An underwater vehicle of 2.7 kg stands on two steel rods, each strapped under a pipe. The straps alone would let a rod swing round the pipe or creep along it. This part, two to a rod and four a year, prevents both.

From the pipe's axis downward:
- Pipe: ABS, 26.7 mm in diameter, sealed; no holes.
- Rod: 10 mm in diameter, parallel to the pipe, axis at 19.35 mm. At each seat it has a groove 8 mm wide with a 6 mm root.
- Strap: a nylon tie, 3.6 x 1.2 mm, runs round pipe, seat and groove. It must meet no sharp edge.
- Nothing may reach below the rod, which rides on the floor.
- Worst case: the whole weight, 27 N, sideways on one seat as the vehicle is dragged over tiles.

The groove offers a hold in both directions. The seat is a fork that straddles the groove's 6 mm root, so the rod can't swing. It is 7.6 mm long in an 8 mm groove, so the rod can't creep by more than 0.4 mm.

The fork ends level with the rod's axis, 5 mm above the floor. Its prongs are 2.4 mm thick. With 27 N at a prong's tip, 3 mm from its root, the stress is at most 27 x 3 / 7.3 = 11.1 MPa.

The pipe can't be drilled, so the seat is welded on with solvent cement. That calls for ABS and a top hollowed to the pipe's radius. The top widens to 17 mm and gives about 110 mm² of weld.

It is printed on end, so each layer holds the whole fork and the prongs bend along the layers. The fork's outer corners are rounded by 1 mm for the tie.

CAD program (CadQuery, mm):

```python
"""Rod seat. Solvent-welded under the rail, whose axis is z, with the rod as its jig. Its fork takes the root of the rod's groove."""

import cadquery as cq

PIPE_D = 26.7
PIPE_R = PIPE_D / 2
ROD_GROOVE_D = 6
SIDE_ROD_D = 10
SIDE_ROD_GAP = 1
SIDE_GROOVE_W = 8
ROD_SEAT_W, ROD_FORK_W, ROD_FORK_R, ROD_SEAT_RISE, ROD_SEAT_PLAY = 17, 11, 1, 2, 0.2
SIDE_ROD_DROP = PIPE_R + SIDE_ROD_GAP + SIDE_ROD_D / 2

top, tip = ROD_SEAT_RISE - PIPE_R, -SIDE_ROD_DROP
section = (
    cq.Sketch()
    .polygon([
        (-ROD_FORK_W / 2, tip), (ROD_FORK_W / 2, tip), (ROD_FORK_W / 2, tip + 2 * ROD_FORK_R), (ROD_SEAT_W / 2, top),
        (-ROD_SEAT_W / 2, top), (-ROD_FORK_W / 2, tip + 2 * ROD_FORK_R), (-ROD_FORK_W / 2, tip),
    ])
    .vertices("<Y")
    .fillet(ROD_FORK_R)
    .reset()
    .circle(PIPE_R, mode="s")
    .push([(0, tip - ROD_SEAT_PLAY / 2)])
    .circle((ROD_GROOVE_D + ROD_SEAT_PLAY) / 2, mode="s")
    .reset()
    .vertices(cq.selectors.BoxSelector((-ROD_GROOVE_D / 2 - 0.5, tip - 0.1, -1), (ROD_GROOVE_D / 2 + 0.5, tip + 0.1, 1)))
    .chamfer(0.4)
    .reset()
)

result = cq.Workplane("XY").placeSketch(section).extrude(SIDE_GROOVE_W / 2 - ROD_SEAT_PLAY, both=True)
```
